A drone's motor shaft, 12 mm in diameter, runs at up to 3,140 rpm in two 6001 ball bearings whose facing sides are 15 mm apart, and this part stands between their inner rings. The shaft is pressed through both bearings after they are in the housing, so the push on the upper inner ring, up to 1 kN, has to reach the lower inner ring without passing through any ball. The inner rings' faces are 17.1 mm in outside diameter, and a fixed spacer with a 25 mm bore keeps the outer rings apart; 800 a year.

The length is what matters here. If this spacer were shorter than the one between the outer rings, the press force would go through the balls before the gap closed. If it were longer, the bearings would be preloaded when the rings are drawn together. So it is faced to the same 15 mm as the outer spacer.

The rest is a plain ring. Its bore is 12.2 mm, which lets the shaft slide through without a second press fit. Its outside is 15 mm, so it touches only the inner rings and stays 5 mm from the fixed spacer all round. The end face is then 60 mm², and 1 kN gives 17 MPa, which is little for aluminium 6061-T6. It is turned and drilled from bar.

The part in FreeCAD (millimetres):

```python
"""Inner spacer. Faced with the outer one. It backs the upper inner ring while the shaft is pressed in, so that no force goes through the balls"""

import FreeCAD as App
import Part
from FreeCAD import Vector

BOX_Z = (23, 43)
LID_T = 3
LID_TOP = BOX_Z[1] + LID_T
BEARING = (12, 28, 8)  # 6001
BEARING_Z = (LID_TOP, 69)


def ring(outside, bore, height):
    return Part.makeCylinder(outside / 2, height).cut(Part.makeCylinder(bore / 2, height))


SPACER = (BEARING[1] - 0.2, 25, BEARING_Z[1] - BEARING_Z[0] - BEARING[2])
INNER_SPACER = (15, BEARING[0] + 0.2, SPACER[2])

result = ring(*INNER_SPACER)
Part.show(result)
```
